- Closes an electronics case worn on a prosthetic leg, under trousers and a fabric strap.
- Datum: centre of the case's rim. The case is 134 x 56 mm outside with R6 corners and 2 mm walls.
- At one end, M2.5 threaded inserts lie flush with the rim at (-61.5, ±22.5), in 9 mm bosses.
- At the other end the inserts are under the circuit board, at (60, ±9). The board's face is 11.9 mm below the rim and has holes there; a circle of 8 mm round each is free of components.
- That end of the board has no other fixing.
- Screws: M2.5 x 8, button heads 4.7 mm across.
- At most 4 mm above the rim, screw heads included. Dust, sweat, knocks. 20 a year.

At the far end the same two screws can close the lid and hold the board. The lid therefore has two posts, 7.5 mm across and 11.9 mm long, that stand on the board and press it down. They are hollow: a 5.2 mm well lets the screw's head sink to a 2 mm floor, so the same 8 mm screw serves all four places.

The plate is 2 mm thick and matches the case's outline. A rib 1.5 mm deep and 1.5 mm thick drops inside the walls with 0.25 mm a side, and 0.5 mm at the far end. It locates the lid, stiffens it and covers the joint against dust along the sides and the far end. It stops short of the two corner bosses, 9.5 mm from the end wall. At that end the two screws draw the plate down on the bosses and the rim, but between the bosses it only lies on the 2 mm rim, and nothing backs the joint against dust. The lid needs a rib there too: 35 mm long, of the same depth and thickness, 0.5 mm inside the end wall.

PA12, printed, makes deep posts and thin rib in one piece without a mould, and it takes knocks. The outer edge is rounded to 1.5 mm so that strap and cloth slide over it.

The part in CadQuery (millimetres):

```python
"""Case lid."""

import cadquery as cq

LEAD_IN = 0.3
CLEAR = {1.6: 2, 2.5: 2.9, 3: 3.4, 4: 4.5, 6: 6.6}  # clearance holes
CASE_L = 134
CASE_W = 56
CASE_H = 20
CASE_WALL = 2
CASE_R = 6
LID_T = 2
LID_BOSSES = [(-61.5, -22.5), (-61.5, 22.5)]
LID_BOSS = 9
LID_POST = 7.5
LID_WELL = 5.2
BOARD_T = 1.6
BOARD_X = 15
BOARD_Z = 6.5
LID_POSTS = [(45, -9), (45, 9)]

rib, drop = CASE_L - 2 * CASE_WALL - LID_BOSS - 1, CASE_H - BOARD_Z - BOARD_T
posts = [(BOARD_X + x, y) for x, y in LID_POSTS]

part = (
    cq.Workplane("XY")
    .rect(CASE_L, CASE_W)
    .extrude(LID_T)
    .edges("|Z")
    .fillet(CASE_R)
    .faces(">Z")
    .edges()
    .fillet(1.5)
)

# a rib that pilots it in the case
rib_plane = cq.Workplane("XY", origin=(LID_BOSS / 2, 0, 0))
rib_outer = (
    rib_plane.rect(rib, CASE_W - 2 * CASE_WALL - 0.5)
    .extrude(-1.5)
    .edges("|Z")
    .fillet(CASE_R - CASE_WALL)
)
rib_inner = (
    rib_plane.rect(rib - 3, CASE_W - 2 * CASE_WALL - 3.5)
    .extrude(-1.5)
    .edges("|Z")
    .fillet(CASE_R - CASE_WALL - 1.5)
)
part = part.union(rib_outer.cut(rib_inner))

# hollow posts that stand on the board
part = part.union(cq.Workplane("XY").pushPoints(posts).circle(LID_POST / 2).extrude(-drop))
part = (
    part.faces(">Z")
    .workplane(origin=(0, 0, LID_T))
    .pushPoints(posts)
    .circle(LID_WELL / 2)
    .cutBlind(-drop)
    .faces(">Z")
    .edges("%CIRCLE")
    .edges(cq.selectors.RadiusNthSelector(0))
    .chamfer(LEAD_IN)
)

result = (
    part.faces(">Z")
    .workplane(origin=(0, 0, LID_T))
    .pushPoints(LID_BOSSES + posts)
    .hole(CLEAR[2.5])
)
```
